A high-voltage cable plug ends in a plain 3 mm pin, and we need the contact that receives it. The contact stands on a metal cap at the bottom of a ceramic tube of 5 mm bore; the cap's face is the datum. It offers a central M3 thread, 6 mm deep, and the contact has to come out again with no more than turning.

The pin meets the contact 39 mm above the cap and goes in 8 mm at most. It has to find its own way in, since nobody can see down the tube. Current is small, under 0.1 A at up to 7 kV, but it mustn't flicker after years of bakes at 450 °C with the plug out. The contact sits in air. Build rate is 500 pumps a year, one in each.

The contact must still be springy after 450 °C, which rules out the usual copper alloys. Nickel alloy 625 keeps its strength, and gold plating keeps the surface from oxidising.

It is a 4.5 mm rod, 39 mm long, turned with an M3 stud 5 mm long. An undercut behind the thread lets the shoulder seat flat on the cap.

The mouth is bored 2.8 mm and slit crosswise, 11 mm deep, into four fingers. The 3 mm pin spreads each by 0.1 mm. A spread finger flares, so the pin bears on it 2 mm behind the mouth, 9 mm from the slit's root. With a modulus of 207 GPa, and second moments of area of 0.071 mm⁴ along the wider bore and 0.123 mm⁴ at the root, I estimate that this gives about 8 N a finger, to be tested. Behind the first 2 mm the bore opens to 3.2 mm, down to 8.5 mm, so only the tips grip and the rest of the pin runs free. A countersink 3.8 mm across leads the pin in.

The part in FreeCAD (millimetres):

```python
"""Contact socket. The plug's 3 mm pin spreads the four fingers, which press on it with about 8 N each."""

import FreeCAD as App
import Part
from FreeCAD import Vector

EDGE = 0.4  # chamfer on turned rims
M3_D = 3
CERAMIC_FROM = -13
SOCKET_D, SOCKET_END, STUD_L, UNDERCUT_D, UNDERCUT_W = 4.5, 26, 5, 2.3, 1.3
SOCKET_L = SOCKET_END - CERAMIC_FROM
SOCKET_MOUTH, SOCKET_BORE, SOCKET_DEPTH, SLIT_W, SLIT_L = 3.8, 2.8, 12, 0.5, 11
CHAMBER_D, CHAMBER_FROM, CHAMBER_TO = 3.2, 2, 8.5  # behind the fingers' tips, from the mouth


def turned(profile):
    """The solid that a closed profile of (radius, z) sweeps about z."""
    points = [Vector(r, 0, z) for r, z in profile]
    face = Part.Face(Part.makePolygon(points + points[:1]))
    return face.revolve(Vector(0, 0, 0), Vector(0, 0, 1), 360)


socket = turned([(0, -STUD_L), (M3_D / 2 - EDGE, -STUD_L), (M3_D / 2, EDGE - STUD_L), (M3_D / 2, -UNDERCUT_W), (UNDERCUT_D / 2, -UNDERCUT_W),
                 (UNDERCUT_D / 2, 0), (SOCKET_D / 2, 0), (SOCKET_D / 2, SOCKET_L), (0, SOCKET_L)])
socket = socket.cut(Part.makeCylinder(CHAMBER_D / 2, CHAMBER_TO - CHAMBER_FROM, Vector(0, 0, SOCKET_L - CHAMBER_TO)))

socket = socket.cut(Part.makeCylinder(SOCKET_BORE / 2, SOCKET_DEPTH, Vector(0, 0, SOCKET_L - SOCKET_DEPTH)))
sink_h = (SOCKET_MOUTH - SOCKET_BORE) / 2  # 90 degree countersink
socket = socket.cut(Part.makeCone(SOCKET_BORE / 2, SOCKET_MOUTH / 2, sink_h, Vector(0, 0, SOCKET_L - sink_h)))

slit = Part.makeBox(2 * SOCKET_D, SLIT_W, 2 * SLIT_L, Vector(-SOCKET_D, -SLIT_W / 2, SOCKET_L - SLIT_L))
for angle in (0, 90):
    socket = socket.cut(slit.rotated(Vector(0, 0, 0), Vector(0, 0, 1), angle))

result = socket.removeSplitter()
Part.show(result)
```
